- Spins a 152 mm rubber-tyred wheel that throws discs. Up to 7,100 rpm.
- Datum: top of the lower bearing's inner ring; up is positive.
- Lower bearing: round 12.7 mm bore, from 0 to −7.9 mm, ring 18 mm outside. It carries the shaft's weight, and the ring is glued on.
- Encoder disc: plastic, 12.61 mm bore, pushed on at −8.4 to −12.1 mm.
- Sprocket at 7.8 to 21.8 mm and wheel hub at 21.8 to 50.4 mm, both with 12.75 mm hexagon bores and set screws.
- Two spacers, at 0 to 7.8 mm and 50.4 to 121.6 mm: round 14.8 mm bores, 18 mm outside. They slip over the shaft.
- Upper bearing: 12.75 mm hexagon bore, 121.9 to 129.8 mm. It lifts off with its cover for tyre changes and must find the shaft again.
- Peak torque 1.5 N m; allow 300 N sideways at 61 mm as a disc is squeezed past.
- Two are needed, once.

Three of the seven neighbours have hexagon bores, so I start from 12.7 mm hexagon bar and turn only its ends. Its corners measure 14.66 mm across and clear the spacers. Torque then passes through the flats, with no keyways.

The foot is turned to 12.68 mm for 13.1 mm. That suits the round bearing with retaining compound, reaches through the encoder disc and grips it by 0.07 mm. The hexagon's corners stand 1 mm proud of this journal, so they form the shoulder that rests on the inner ring.

The hexagon is 131.4 mm long. Its top has a 1.5 mm turned lead-in that begins just above the upper bearing, so the whole ring sits on full flats and still slides on easily.

Bearing centres are about 130 mm apart with the wheel midway: 300 N gives 9.7 N m, or 46 MPa over 213 mm³, and a sag of about 0.12 mm. Strength alone would allow a softer alloy. I use 7075-T6 because its harder flats and corners resist the set screws and the sprocket's hammering.

CAD program (CadQuery, mm):

```python
"""Launch shaft."""

import math
import cadquery as cq

THICK_SHEET = 3
SHAFT_D = 12.7
JOURNAL_D, JOURNAL_EDGE = 12.68, 0.5
FLANGE_T = 1.57
ENCODER_T = 7.5
SHAFT_OVER = 8
HEX_EDGE = 1.5
BOX_LOW = 92
BOX_HIGH = 220
SHAFT_SHOULDER = BOX_LOW + THICK_SHEET + FLANGE_T  # on the lower bearing; spacer, sprocket, hub and spacer fill the shaft from here to the upper one
LAUNCH_HEX_L = BOX_HIGH + SHAFT_OVER - SHAFT_SHOULDER

journal, corners = SHAFT_SHOULDER - BOX_LOW + ENCODER_T + 1, SHAFT_D / math.sqrt(3)
lead_in = (
    cq.Workplane("XZ")
    .polyline([(0, 0), (corners + 1, 0), (corners + 1, LAUNCH_HEX_L - HEX_EDGE - 1), (corners - HEX_EDGE, LAUNCH_HEX_L), (0, LAUNCH_HEX_L)])
    .close()
    .revolve(360, (0, 0, 0), (0, 1, 0))
)
shaft = (
    cq.Workplane("XY")
    .polygon(6, 2 * corners)
    .extrude(LAUNCH_HEX_L)
    .intersect(lead_in)
    .union(cq.Workplane("XY").circle(JOURNAL_D / 2).extrude(-journal))
    .faces("<Z")
    .edges()
    .chamfer(JOURNAL_EDGE)
)

result = shaft
```
